- Holds a wrist's bearing housing up against the underside of a forearm. Datum: the joint face with the forearm; heights go down from there.
- Housing: a 69.9 mm spigot rises 3 mm past the joint face into the forearm's flange. A shoulder 13 mm below the face widens it to 76 mm.
- Forearm's flange: 140 mm across, tapped for six M10 on a 114 mm circle, at 30 degrees and every 60 from there. An 8 mm pin at 0 degrees on the circle stands 7 mm out of it.
- The screws come from below with 20 mm washers.
- Loads: 1.3 kN hanging and 185 N·m of bending from the handle; 316 N·m when the wrist brake holds.
- 200 a year, painted, for damp indoor air.

A plain ring does this job. Its 70 mm bore slips over the housing's spigot and its lower face rests on the shoulder, so the housing is square before it is welded in. The spigot passes right through and centres the forearm's flange, and the ring needs no pilot of its own.

It is cut from S235 plate and turned on both sides to 140 × 13 mm. The hardest-loaded screw sees about 185 / (1.5 × 0.114) + 1,300 / 6 = 1.3 kN, so neither mild steel nor M10 is stretched.

The six holes are 11 mm. A washer on the 114 mm circle begins 47 mm from the axis and the housing ends at 38 mm, which leaves 9 mm for a weld round the housing. A blind hole, 8 mm deep in the upper face, takes the pin that clocks the wrist to the forearm.

The model, in FreeCAD:

```python
"""Wrist collar. Z points up from the lower face, which rests on the housing's shoulder; the joint face with the forearm is at z = 13."""

import math
import FreeCAD as App
import Part
from FreeCAD import Vector

CLEAR = {4: 4.5, 5: 5.5, 6: 6.6, 8: 9, 10: 11, 12: 13.5, 16: 17.5, 20: 22}  # ISO 273 clearance holes
SPRING_PIN_D, SPRING_PIN_HOLE, DRILL_POINT = 8, 8, 0.3  # ISO 8752 pins clock the flanges and discs; a blind hole's depth, and its point as a share of the diameter


def polar(radius, angles):
    return [(radius * math.cos(math.radians(a)), radius * math.sin(math.radians(a))) for a in angles]


def circle_of(count, diameter, start=0):
    return polar(diameter / 2, [start + 360 * k / count for k in range(count)])


WRIST_D, WRIST_T, WRIST_PILOT, WRIST_PCD = 140, 13, 70, 114
WRIST_SCREWS = circle_of(6, WRIST_PCD, 30)
WRIST_PIN = (WRIST_PCD / 2, 0)
EDGE = 1  # chamfer


def blind_hole(d, depth):
    """What a drill takes out below z = 0."""
    point = DRILL_POINT * d
    hole = Part.makeCylinder(d / 2, depth, Vector(0, 0, -depth))
    tip = Part.makeCone(0, d / 2, point, Vector(0, 0, -depth - point))
    return hole.fuse(tip)


collar = Part.makeCylinder(WRIST_D / 2, WRIST_T)
collar = collar.cut(Part.makeCylinder(WRIST_PILOT / 2, WRIST_T + 2, Vector(0, 0, -1)))
rims = [e for e in collar.Edges if isinstance(e.Curve, Part.Circle)]
collar = collar.makeChamfer(EDGE, rims)

holes = [Part.makeCylinder(CLEAR[10] / 2, WRIST_T + 2, Vector(x, y, -1)) for x, y in WRIST_SCREWS]
pin_hole = blind_hole(SPRING_PIN_D, SPRING_PIN_HOLE)
holes.append(pin_hole.translated(Vector(*WRIST_PIN, WRIST_T)))

result = collar.cut(holes)
Part.show(result)
```
